A round beech tenon, 21.9 mm across, passes up through a 22 mm hole in a 15 mm plywood seat and ends level with its top. Across its end runs a slit 2.5 mm wide and 11 mm deep. We need the piece that is glued and driven into this slit from above, to close the 0.1 mm gap and lock a chair's leg in place for good. It must not cut into the wall of the hole, and it is sanded level with the seat and painted over. Each chair takes two, so 600 a year.

The piece must enter a 2.5 mm slit freely and then force it open, so it tapers from 3 mm at the head to 2.2 mm at the tip. The head is 0.5 mm thicker than the slit. The first 0.1 mm closes the glue gap, and the rest presses the tenon against the plywood.

It is 10 mm long in a slit 11 mm deep, so the head comes level with the seat before the tip touches bottom.

The width is 21.6 mm. At the head the corners then lie 10.9 mm from the tenon's axis, just inside the hole's 11 mm radius, and do not score the wall.

Beech sands at the same rate as the tenon round it. The wedges are routed from strip with the grain from head to tip, since one with its grain across would split under the hammer.

The model, in CadQuery:

```python
"""Leg wedge."""

import cadquery as cq

PLY = 15  # the seat's birch plywood
REAR_TENON = (22, PLY, 0)  # through the seat and wedged, then sanded flush and painted over
WEDGE_L, WEDGE_HEAD, WEDGE_TIP = 10, 3, 2.2
WEDGE_PLAY = 0.4  # off the width of the hole

width = REAR_TENON[0] - WEDGE_PLAY

result = (
    cq.Workplane("XZ")
    .polyline(
        [
            (-WEDGE_TIP / 2, -WEDGE_L),
            (WEDGE_TIP / 2, -WEDGE_L),
            (WEDGE_HEAD / 2, 0),
            (-WEDGE_HEAD / 2, 0),
        ]
    )
    .close()
    .extrude(width / 2, both=True)
)
```
